This is the link between a palletizing robot's shoulder and elbow. Datum: the shoulder axis is z, positive toward the motor, and x points to the elbow.

- Shoulder: the reducer's output, 290 mm across, faces it at z = 60, with twelve M16 threads on a 220 mm circle, the first at 15°, and a 10 mm dowel at 120°. Its 10 mm grease port is at 180° on the same circle. Torque 12,000 N m.
- Elbow, x = 1,250: two taper bearings, 170 mm outside, cup backs at z = −132 and −168; a 170 mm seal ends at z = −80.
- A rod beside the arm makes the elbow push back along it with 46 kN at work, and 70 kN when the arm runs into its rear stop, acting at z = 122.
- End stops: crush tubes, 50 mm across and 64 long, 95 kN peak, strike at radius 242, z = 110, from seats at ±26° to x; another lands at x = 934, y = −155, z = −122, pointing at 122° to x.
- To set zero, an 8 mm gauge pin comes through the shoulder along −z, at radius 225 on the x axis, and enters the arm.
- A 40 mm harness enters on the shoulder axis from −z and leaves beside the elbow, through a flange with a 51 mm spigot and two M6 screws 80 mm apart.

200 a year.

The rod's push acts well to one side, so it bends the arm sideways: 46 kN × 0.26 m = 12 kN m. A closed box suits that, and it hides the harness. I cast it hollow in ductile iron with 12 mm walls, about 234 × 167 mm at the upper window. There the stress is some 45 MPa at work, and the rod's 70 kN in a strike makes it 68, before the corners concentrate it; the iron yields at 320.

One core forms the hollow. It is carried by the foot's 282 mm opening and two windows, through which the harness can also be reached.

At the foot a 38 mm wall takes the twelve screws. A 6 mm recess centres the reducer, and a slot pointing at the axis takes the dowel, so the two don't fight. At the elbow the shoulder between the cups is bored to 156 mm, which backs the cups and lets grease past. A cast wedge meets the shoulder's tubes, and a ribbed pad on the front meets the third. A lug behind the elbow takes a sling's shackle. One whose pin enters the lug's 22 mm hole opens only some 27 mm, so a lug as thick as 48 mm would take none. This one is 24 mm thick, 12 each side of the parting, and a 3.25 t shackle with a 19 mm pin fits.

The model, in build123d:

```python
"""Lower arm."""

import math
from bisect import bisect
from collections import namedtuple
from functools import cache
from build123d import *

ARM_L = 1250
J2_RANGE = (2, 127)
FOLD_LIMIT = 147  # the most that the arm's angle to the floor, less the forearm's, may be
DRAFT = 1.5
STOCK = 3
LEAD = 1
TIGHT, PILOT_PLAY = 0.05, 0.1  # interference of bearing seats and pins; play of the drives' pilots
BLEND = 5
PITCH = {3: 0.5, 4: 0.7, 5: 0.8, 6: 1, 8: 1.25, 10: 1.5, 12: 1.75, 16: 2, 20: 2.5}
CLEAR = {3: 3.4, 4: 4.5, 5: 5.5, 6: 6.6, 8: 9, 10: 11, 12: 13.5, 16: 17.5, 20: 22}
DRILL_POINT = 140
Reducer = namedtuple("Reducer", "outer flange pilot pilot_l pcd screw screws reach carrier hub_pcd hub_screw hub_screws bore gears input_d motor_at ring hub_ring ratio")
J1_REDUCER = Reducer(485, 35, 410, 28, 450, 12, 24, 70, 360, 280, 16, 12, 100, (38, 56), 146, 168, (418, 3), (103, 2), 33)
J2_REDUCER = Reducer(395, 45, 335, 30, 370, 12, 16, 80, 290, 220, 16, 12, 60, (22, 44), 40, 135, (340, 3), (70, 3), 142)
J4_REDUCER = Reducer(165, 18, 124, 16, 146, 8, 8, 38, 100, 70, 10, 6, 30, (10, 22), 22, 105, (127, 2), (40, 2), 81)
PILOT_DEPTH = 6  # of the recesses that centre the carriers
HUB_DOWEL_DEG = 120
REDUCER_DOWEL = (10, 20)
J4_DOWEL = (6, 16)
SLOT_TRAVEL, SLOT_LEAD = 2, 0.4  # how much longer than wide a slot is, and its lead-in
GAUGE_D = 8
ELBOW_BEARING = (110, 170, 38, 29)
ELBOW_SHOULDER, ELBOW_CORE = 156, 146  # bored and as cast: the shoulder backs the cups alone, and leaves cones, cages and the grease's way free
STOP_SPARE = 1  # degrees past each end of a range
CRUSH_L, (CRUSH_D, CRUSH_WALL), (LIGHT_CRUSH_D, LIGHT_CRUSH_WALL) = 64, (50, 3.2), (32, 2.2)
Stop = namedtuple("Stop", "limits d radius width dog_deg half_deg root gauge_r")
J2_STOP = Stop(J2_RANGE, CRUSH_D, 242, 56, 0, 26, 146, 225)
DOG_GAP = 4
FOLD_SEAT = (350, 28, -122)
FOLD_RIB = 36
TURRET_PARTING = 160
J2_SEAT = 140
ARM_MID, ARM_WALL, FOOT_R, HEAD_R = -122, 12, 214, 186
ARM_ROWS = [(0, -FOOT_R, FOOT_R, -165, 45, 32), (130, -206, 176, -168, 45, 32), (280, -186, 112, -176, 43, 32), (430, -167, 88, -188, 33, 31), (620, -152, 86, -205, -2, 30),
            (830, -138, 96, -219, -52, 29), (1000, -140, 130, -224, -82, 28), (1130, -168, 172, -224, -88, 28), (ARM_L, -HEAD_R, HEAD_R, -224, -88, 28)]
ARM_WINDOWS, ARM_WINDOW = [(520, -38), (850, -26)], (112, 86, 16)
FOOT_FACE = J2_SEAT - J2_REDUCER.reach
FOOT_WALL, FOOT_OPENING, FOOT_RIM, FOOT_COVER = 38, 284, -172, (330, 6)
HEAD_Z, HEAD_BOSS, ELBOW_BEARING_Z, ELBOW_COVER = (-232, -80), 108, (-168, -132), (212, 3)
ARM_OUTLET, FITTING_BORE, FITTING_PITCH = (ARM_L + 72, -122), 52, 80
ARM_LUG, LUG_T = (ARM_L - 150, 178, 56), 24  # lifting lug behind the elbow; a shackle with a pin of 19 opens 27
LIFTING_EYE = (ARM_LUG[0], 202)


def polar(radius, degrees, centre=(0, 0)):
    return centre[0] + radius * math.cos(math.radians(degrees)), centre[1] + radius * math.sin(math.radians(degrees))


def circle(pcd, count, start=0, centre=(0, 0)):
    """The points of a bolt circle."""
    return [polar(pcd / 2, start + 360 * k / count, centre) for k in range(count)]


def grid(across, up, centre=(0, 0)):
    """The four corners of a rectangle of holes."""
    return [(centre[0] + i * across / 2, centre[1] + j * up / 2) for i, j in ((-1, -1), (1, -1), (1, 1), (-1, 1))]


def face_at(axis, at):
    """The plane at that coordinate which looks along axis; its x is the piece's x, or its y on the ends."""
    normal = Vector(*[(1 if axis[0] == "+" else -1) * (axis[1] == name) for name in "XYZ"])
    return Plane(Vector(*[at * (axis[1] == name) for name in "XYZ"]), x_dir=(0, normal.X, 0) if axis[1] == "X" else (1, 0, 0), z_dir=normal)


def behind(points):
    """Points of the side view as a face that looks along -Z has them."""
    return [(x, -y) for x, y in points]


def belt(*wheels):
    """The outline of a belt laid anticlockwise round wheels (x, y, r); a negative r makes a hollow."""
    turns = [math.degrees(math.atan2(b[1] - a[1], b[0] - a[0]) - math.acos((a[2] - b[2]) / math.dist(a[:2], b[:2]))) for a, b in zip(wheels, wheels[1:] + wheels[:1])]
    edges = []
    for k, (wheel, after) in enumerate(zip(wheels, wheels[1:] + wheels[:1])):
        sweep = (turns[k] - turns[k - 1]) % 360 - 360 * (wheel[2] < 0)
        arc = [polar(wheel[2], turns[k - 1] + sweep * share, wheel) for share in (0, 0.5, 1)]
        edges += [Edge.make_three_point_arc(*arc), Edge.make_line(arc[2], polar(after[2], turns[k], after))]
    return Face(Wire(edges))


def disc(x, y, r):
    return Face(Wire.make_circle(r, Plane((x, y, 0))))


def panel(x, y, width, height, r):
    return belt(*[(*corner, r) for corner in grid(width - 2 * r, height - 2 * r, (x, y))])


def drafted(outline, start, end, edge=0, draft=DRAFT):
    """A cast pad: the outline at z = start, drawn with draft to z = end, where its edge is rounded."""
    with BuildPart(mode=Mode.PRIVATE) as pad:
        extrude(Pos(0, 0, start) * (outline if end > start else -outline), abs(end - start), taper=draft)
        if edge:
            fillet(pad.faces().sort_by(Axis.Z)[-1 if end > start else 0].edges(), edge)
    return pad.part


def slab(outline, low, parting, high, edge):
    """A cast plate with draft both ways from its parting."""
    return drafted(outline, parting, high, min(edge, high - parting - 2)).fuse(drafted(outline, parting, low, min(edge, parting - low - 2)))


def blend_in(casting, solid, radius=BLEND):
    """Adds a solid to the casting that is being built, and rounds the inside corner all round it."""
    add(solid)
    fillet(casting.edges(Select.NEW), radius)


def turned(*corners):
    """A body of revolution about z from corners (r, z), or (r, z, chamfer); a negative chamfer is a fillet."""
    with BuildPart(mode=Mode.PRIVATE) as part:
        with BuildSketch(Plane.XZ) as half:
            with BuildLine():
                Polyline(*[corner[:2] for corner in corners], close=True)
            make_face()
            for r, z, size in (corner for corner in corners if len(corner) > 2):
                (chamfer if size > 0 else fillet)(half.vertices().sort_by_distance((r, z))[0], abs(size))
        revolve(axis=Axis.Z)
    return part.part


def cored(d, low, parting, high):
    """A cast hole, narrowest at the parting."""
    lean = math.tan(math.radians(2))
    return turned((0, low), (d / 2 + lean * (parting - low), low), (d / 2, parting), (d / 2 + lean * (high - parting), high), (0, high))


Cut = namedtuple("Cut", "kind plane points d depth over rough pitch deep tip", defaults=(0, 0, 0, 0, 0, DRILL_POINT))


def faced(plane, points, d, over=STOCK, rough=0):
    return Cut("face", plane, points, d, 0, over, rough)


def seat(plane, points, d, depth, rough=0):
    return Cut("seat", plane, points, d, depth, 0, rough)


def bored(plane, points, d, depth, rough=0):
    return Cut("bore", plane, points, d, depth, 0, rough)


def drilled(plane, points, d, depth, over=0):
    return Cut("drill", plane, points, d, depth, over)


def reamed(plane, points, d, depth, spare=0):
    return Cut("ream", plane, points, d, depth, deep=depth + spare)


def tapped(plane, points, d, depth, pitch=0, deep=0):
    pitch = pitch or PITCH[d]
    return Cut("tap", plane, points, d, depth, 0, 0, pitch, deep or depth + math.ceil(2.5 * pitch))


def core_size(cut):
    """The drill that goes before a tap or a reamer."""
    return round(cut.d - (cut.pitch or 0.2) + 0.001, 1)


def cutter(cut):
    """The room that one of the cut's holes takes."""
    r, top = cut.d / 2, cut.over + 0.5
    if cut.kind in ("face", "bore"):
        return turned((0, top), (r, top), (r, -cut.depth), (0, -cut.depth))
    if cut.kind == "seat":
        return turned((0, top), (r + LEAD + top, top), (r, -LEAD), (r, -cut.depth), (0, -cut.depth))
    if cut.kind == "slot":
        with BuildPart(mode=Mode.PRIVATE) as slot:
            with BuildSketch(Plane.XY.offset(-SLOT_LEAD)) as outline:
                SlotCenterToCenter(SLOT_TRAVEL, cut.d)
            extrude(amount=SLOT_LEAD - cut.depth)
            extrude(outline.sketch, SLOT_LEAD + top, taper=-45)
        return slot.part
    stepped = cut.deep > cut.depth
    core, deep = (core_size(cut) / 2, cut.deep) if stepped else (r, cut.depth)
    steps = [(r, -cut.depth), (core, -cut.depth)] if stepped else []
    return turned((0, top), (r, top), *steps, (core, -deep), (0, -deep - core / math.tan(math.radians(cut.tip / 2))))


def machine(cuts):
    """Takes the named cuts out of the part that is being built."""
    for cut in cuts.values():
        tool = cutter(cut)
        add([cut.plane * Pos(*point) * tool for point in cut.points], mode=Mode.SUBTRACT)


def section(x, y0, y1, z0, z1, edge, mid):
    """An arm's outline across X: y0 to y1 wide at the parting mid, with draft up to z1 and down to z0, and rounded corners."""
    lean = math.tan(math.radians(DRAFT))
    with BuildSketch(mode=Mode.PRIVATE) as outline:
        up, down = lean * (z1 - mid), lean * (mid - z0)
        Polygon((y1, mid), (y1 - up, z1), (y0 + up, z1), (y0, mid), (y0 + down, z0), (y1 - down, z0), align=None)
        fillet([corner for corner in outline.vertices() if abs(corner.Y - mid) > 1], edge)
    return Plane.YZ.offset(x) * outline.face()


def eased(rows, count=16):
    """Rows at even steps, on curves that pass through the given ones without overshoot and leave both ends level."""
    rates = [[(v - u) / (b[0] - a[0]) for u, v in zip(a, b)] for a, b in zip(rows, rows[1:])]
    level = [1] + [0] * (len(rows[0]) - 1)
    slopes = [level, *([2 * p * q / (p + q) if p * q > 0 else 0 for p, q in zip(a, b)] for a, b in zip(rates, rates[1:])), level]
    out = []
    for i in range(count):
        x = rows[-1][0] * i / (count - 1)
        k = min(bisect([row[0] for row in rows], x), len(rows) - 1) - 1
        h = rows[k + 1][0] - rows[k][0]
        t = (x - rows[k][0]) / h
        out.append([(1 + 2 * t) * (1 - t) ** 2 * a + t * (1 - t) ** 2 * h * p + t * t * (3 - 2 * t) * b + t * t * (t - 1) * h * q for a, b, p, q in zip(rows[k], rows[k + 1], slopes[k], slopes[k + 1])])
    return out


def body(rows, mid, wall=0):
    """An arm lofted through its rows from one axis to the other, and closed by a half drum about each; with wall, the room inside it."""
    sections = [section(x, y0 + wall, y1 - wall, z0 + wall, z1 - wall, edge - wall, mid) for x, y0, y1, z0, z1, edge in eased(rows)]
    with BuildPart(mode=Mode.PRIVATE) as arm:
        loft(sections)
        for end, x, keep in ((sections[0], 0, Keep.BOTTOM), (sections[-1], rows[-1][0], Keep.TOP)):
            revolve(end.split(Plane.XZ, keep), Axis((x, 0, 0), (0, 0, 1)), 180)
    return arm.part


ORIGIN = [(0, 0)]


def hub_points(reducer):
    return circle(reducer.hub_pcd, reducer.hub_screws, 180 / reducer.hub_screws)


def dowel_size(reducer):
    return J4_DOWEL if reducer is J4_REDUCER else REDUCER_DOWEL


def hub_dowel(reducer):
    return [polar(reducer.hub_pcd / 2, HUB_DOWEL_DEG)]


def hub_port(reducer):
    """Between two of the carrier's screws: toward the base's front, or a link's rear."""
    return [(reducer.hub_pcd / 2 * (1 if reducer is J1_REDUCER else -1), 0)]


def dowel_slot(plane, points, reducer, centre=(0, 0)):
    """Takes a reducer's dowel, and points at the pilot's centre."""
    (d, length), dowel, pilot = dowel_size(reducer), plane.from_local_coords(points[0]), plane.from_local_coords(centre)
    return Cut("slot", Plane(dowel, x_dir=dowel - pilot, z_dir=plane.z_dir), ORIGIN, d + PILOT_PLAY, length / 2 + 1)


def dog(stop, start, parting, nose):
    """A wedge cast on a link, whose flanks cover the tubes through their stroke; nose: how far it runs on outward, as a rib."""
    corner = 10
    offset = CRUSH_L + corner - (parting - start) * math.tan(math.radians(DRAFT))
    flank = [polar(offset, stop.half_deg - 90, polar(stop.radius + way * (stop.d / 2 + 2) - 2, stop.half_deg)) for way in (1, -1)]
    wheels = [(x, -y) for x, y in flank[::-1]] + [(flank[0][0] + nose, 0)] + flank
    return Rot(0, 0, stop.dog_deg) * drafted(belt(*[(*point, corner) for point in wheels]), start, stop.root - DOG_GAP, 3)


def gauge_point(stop, degrees=0, centre=(0, 0)):
    """Where the gauge pin enters the dog's top, with the link at that angle."""
    return [polar(stop.gauge_r, stop.dog_deg + degrees, centre)]


def grease_cut(plane, points, wall):
    """For a gear room's nipple: M10 x 1."""
    return tapped(plane, points, 10, 12, pitch=1, deep=wall + 4)


ELBOW = [(ARM_L, 0)]
FOOT_COVER_SCREWS, ELBOW_COVER_SCREWS = circle(FOOT_COVER[0] - 22, 8, 22.5), circle(ELBOW_COVER[0] - 20, 6)
ARM_CUTS = {
    "foot boss": faced(face_at("+Z", FOOT_FACE + PILOT_DEPTH), ORIGIN, 330),
    "carrier recess": seat(face_at("+Z", FOOT_FACE + PILOT_DEPTH), ORIGIN, J2_REDUCER.carrier, PILOT_DEPTH),
    "carrier screws": drilled(face_at("+Z", FOOT_FACE), hub_points(J2_REDUCER), CLEAR[16], FOOT_WALL + 4),
    "dowel slot": dowel_slot(face_at("+Z", FOOT_FACE), hub_dowel(J2_REDUCER), J2_REDUCER),
    "grease inlet": grease_cut(face_at("-Z", FOOT_FACE - FOOT_WALL), hub_port(J2_REDUCER), FOOT_WALL),
    "gauge hole": reamed(face_at("+Z", J2_STOP.root - DOG_GAP), gauge_point(J2_STOP), GAUGE_D, 16),
    "lifting eye": drilled(face_at("+Z", ARM_MID + LUG_T / 2), [LIFTING_EYE], 22, LUG_T + 2),
    "near head face": faced(face_at("+Z", HEAD_Z[1]), ELBOW, 2 * HEAD_BOSS + 8, rough=ELBOW_CORE),
    "near bearing seat": seat(face_at("+Z", HEAD_Z[1]), ELBOW, ELBOW_BEARING[1] - TIGHT, HEAD_Z[1] - ELBOW_BEARING_Z[1], ELBOW_CORE),
    "shoulder": bored(face_at("+Z", ELBOW_BEARING_Z[1]), ELBOW, ELBOW_SHOULDER, ELBOW_BEARING_Z[1] - ELBOW_BEARING_Z[0] + 2, ELBOW_CORE),
    "far head face": faced(face_at("-Z", HEAD_Z[0]), ELBOW, 2 * HEAD_BOSS + 40, rough=ELBOW_CORE),
    "far bearing seat": seat(face_at("-Z", HEAD_Z[0]), ELBOW, ELBOW_BEARING[1] - TIGHT, ELBOW_BEARING_Z[0] - HEAD_Z[0], ELBOW_CORE),
    "elbow cover screws": tapped(face_at("-Z", HEAD_Z[0]), [(ARM_L + x, y) for x, y in ELBOW_COVER_SCREWS], 6, 12),
    "outlet face": faced(face_at("-Z", HEAD_Z[0]), behind([ARM_OUTLET]), 2 * FITTING_PITCH),
    "outlet": bored(face_at("-Z", HEAD_Z[0]), behind([ARM_OUTLET]), FITTING_BORE, 44),
    "outlet screws": tapped(face_at("-Z", HEAD_Z[0]), behind(circle(FITTING_PITCH, 2, 30, ARM_OUTLET)), 6, 12),
    "foot rim": faced(face_at("-Z", FOOT_RIM), ORIGIN, FOOT_COVER[0] + 12, rough=FOOT_OPENING - 4),
    "foot cover screws": tapped(face_at("-Z", FOOT_RIM), FOOT_COVER_SCREWS, 6, 12, deep=2 * ARM_WALL),
    "carrier screw seats": faced(face_at("-Z", FOOT_FACE - FOOT_WALL + 2), hub_points(J2_REDUCER), 30, over=4)}
FOLDED = Pos(ARM_L, 0) * Rot(0, 0, -FOLD_LIMIT - STOP_SPARE) * Pos(FOLD_SEAT[0], FOLD_SEAT[1] - CRUSH_L)  # the mouth of the forearm's tube as it lands


def fold_pad():
    """A wedge on the arm's front, square to that tube."""
    return FOLDED * slab(belt((CRUSH_D / 2 + 1, -14, 14), (-80, -8, 8), (60, -110, 8)), ARM_MID - 46, ARM_MID, ARM_MID + 31, 6)


@cache
def arm_outside():
    with BuildPart() as arm:
        add(body(ARM_ROWS, ARM_MID))
        blend_in(arm, drafted(disc(0, 0, 162), 0, FOOT_FACE + PILOT_DEPTH + STOCK))
        blend_in(arm, dog(J2_STOP, 20, TURRET_PARTING, 16))
        blend_in(arm, drafted(disc(0, 0, FOOT_COVER[0] / 2 + 4), -135, FOOT_RIM - STOCK))
        blend_in(arm, drafted(disc(ARM_L, 0, HEAD_BOSS + 3), ARM_MID, HEAD_Z[1] + STOCK))
        ears = [(*point, 12) for point in circle(FITTING_PITCH, 2, 210, ARM_OUTLET)]
        blend_in(arm, drafted(belt((ARM_L, 0, HEAD_BOSS + 2), ears[0], (*ARM_OUTLET, FITTING_BORE / 2 + 9), ears[1]), -185, HEAD_Z[0] - STOCK))  # one pad for the cover and the outlet
        blend_in(arm, slab(disc(*ARM_LUG), ARM_MID - LUG_T / 2, ARM_MID, ARM_MID + LUG_T / 2, 8))
        blend_in(arm, fold_pad())
    return arm.part


@cache
def arm_room():
    """The cored hollow that the harness runs in, with the foot's opening and the two windows."""
    under_dog = polar(J2_STOP.radius + 10, J2_STOP.dog_deg)
    with BuildPart() as room:
        add(body(ARM_ROWS, ARM_MID, ARM_WALL))
        add(drafted(belt((0, 0, 150), (*under_dog, 84)), 80, FOOT_FACE - FOOT_WALL), mode=Mode.SUBTRACT)  # the carrier's wall runs on under the dog
        add(drafted(panel(under_dog[0], 0, 90, 2 * FOOT_R + 40, 10), 80, 4), mode=Mode.SUBTRACT)  # a beam from side to side takes the dog's moment
        extrude(Pos(0, 0, -260) * disc(ARM_L, 0, HEAD_BOSS - 4), 200, mode=Mode.SUBTRACT)
        extrude(Pos(0, 0, -260) * panel(FOLDED.position.X + 14, FOLDED.position.Y, FOLD_RIB, 96, 10), 220, mode=Mode.SUBTRACT)  # rib behind the fold's pad
        add(drafted(disc(0, 0, FOOT_OPENING / 2), -130, FOOT_RIM - 50))
        for window in ARM_WINDOWS:
            add(drafted(panel(*window, *ARM_WINDOW), -90, 80))
    return room.part


def elbow_core():
    return Pos(ARM_L, 0) * cored(ELBOW_CORE, HEAD_Z[0] - 10, ARM_MID, HEAD_Z[1] + 10)


with BuildPart() as arm:
    add(arm_outside())
    add(arm_room(), mode=Mode.SUBTRACT)
    add(elbow_core(), mode=Mode.SUBTRACT)
    machine(ARM_CUTS)

result = arm.part
```
